- Front upright of a benchtop chiller. Room air passes through it to a condenser 168 wide and 250 high, centred at (0, 153.5). x is from the middle, z above the bench, in mm.
- M4 threads behind it: base (±97, 39), deck (±70, 294).
- Side panels lap its front, with 4.5 mm holes at x ±112, z 122 and 270, and turn inward at z 408.
- Display bezel, held by 3.5 mm screws from behind: x ±92, z 352 and 396. Its 8 mm pegs pass above at (±92, 420).
- Grille, pulled off by hand: 8 mm pegs (±91, 165), 10 mm magnets (±60, 36) and (±94, 318).
- Foam filter, 207 × 240 about (0, 165), lies against the front.
- A 9 mm level tube crosses at x 66, near z 352 and 399. The display cable crosses at (−36, 380).
- Lifting puts up to 62 N on a side screw.
- Make 2,000 a year.

The grille's magnets need a steel face to hold on, so the bulkhead is 1.5 mm galvanised steel, turret-punched and bent. The mouldings hide it, and zinc is finish enough.

- The air window is 160 × 222 mm, or 160 × 222 / (168 × 250) = 85 % of the condenser's face. The filter overlaps it by 23.5 mm at each side and 9 mm above and below. About 7 mm of sheet is left between the window and each 8.3 mm peg hole.
- A 10 mm slot, open at the top, guides the level tube with 0.5 mm at each side. A 34 × 26 mm window passes the display cable.
- The sheet ends at z 407, 9 mm under the bezel's pegs. The side lips that stiffen it end at z 396, below the side panels' inward flange.
- The side panels screw into tapped collars on the back. With the sheet these give M4 four turns and leave the front flat.

CAD program (OpenSCAD, mm):

```openscad
// Bulkhead. Front upright, with the window for the condenser's air

$fn = 96;

LENGTH = 486;
FLOOR_Z = 24;
SKIN = 1;
FRAME = 1.5;
// corner relief, stiffening flange, tapped collar (four turns of M4 with the sheet)
RELIEF = 4;
LIP = 16;
COLLAR_H = 1.3;
M4_CLEAR = 4.5;
PANEL_PLAY = 0.25;  // of the side panels over the chassis, for three coats of powder
FRONT_OUT = LENGTH - SKIN - PANEL_PLAY;
FRONT_IN = FRONT_OUT - FRAME;
CHASSIS_X = 120.5;
SEAM_Z = 410;
TAB_Z = 396;
BEZEL_Z = 341;
AIR_AT = [0, 165];
AIR_WINDOW = [160, 222];
PEG_HOLE = 8.3;
GRILLE_PEGS = [[-91, 165], [91, 165]];
DISPLAY_Z = 384;
LINK_AT = [36, -4];
SIGHT_AT = [66, 374];
SIGHT = [46, 10];
eps = 0.01;

function both(x, others) = [for (side = [1, -1], v = others) [side * x, v]];

FRONT_SCREWS = both(112, [122, 270]);
BASE_SCREWS = both(97, [39]);
DECK_SCREWS = both(70, [294]);
BEZEL_SCREWS = both(92, [352, 396]);

// Children drawn in x and z, with their height towards -y.
module wall(y) {
    translate([0, y, 0]) rotate([90, 0, 0]) children();
}

// Round bosses or holes.
module rounds(points, d, depth) {
    for (at = points)
        translate(at) cylinder(d = d, h = depth);
}

// A rectangular pad or window.
module pad(at, size, depth) {
    translate([at[0] - size[0] / 2, at[1] - size[1] / 2, 0])
        cube([size[0], size[1], depth]);
}

// Area between the lips, with its two front corners rounded.
module channel(x, y, r, back) {
    hull() {
        for (side = [1, -1])
            translate([side * (x - r), y - r]) circle(r);
        translate([-x, back]) square([2 * x, 1]);
    }
}

// An upright of the chassis, with a lip down each side.
module end_wall(top) {
    back = FRONT_OUT - FRAME / 2 - LIP;
    translate([0, 0, FLOOR_Z])
        linear_extrude(TAB_Z - FLOOR_Z)
            difference() {
                channel(CHASSIS_X + FRAME / 2, FRONT_OUT, 2 * FRAME, back);
                channel(CHASSIS_X - FRAME / 2, FRONT_IN, FRAME, back - eps);
            }
    wall(FRONT_OUT)
        pad([0, (TAB_Z - 1 + top) / 2], [2 * (CHASSIS_X - RELIEF), top - TAB_Z + 1], FRAME);
}

difference() {
    union() {
        end_wall(SEAM_Z - 3);
        // tapped collars
        wall(FRONT_IN + FRAME / 2)
            rounds(FRONT_SCREWS, 4 + FRAME, COLLAR_H + FRAME / 2);
    }
    wall(FRONT_OUT + eps) {
        through = FRAME + 2 * eps;
        pad(AIR_AT, AIR_WINDOW, through);
        pad([-LINK_AT[0], DISPLAY_Z + LINK_AT[1]], [34, 26], through);
        pad([SIGHT_AT[0], SEAM_Z], [SIGHT[1], 2 * (SEAM_Z - BEZEL_Z)], through);  // guides the level tube to its window
        rounds(concat(BASE_SCREWS, DECK_SCREWS, BEZEL_SCREWS), M4_CLEAR, through);
        rounds(GRILLE_PEGS, PEG_HOLE, through);
        rounds(FRONT_SCREWS, 4, through + COLLAR_H);
    }
}
```
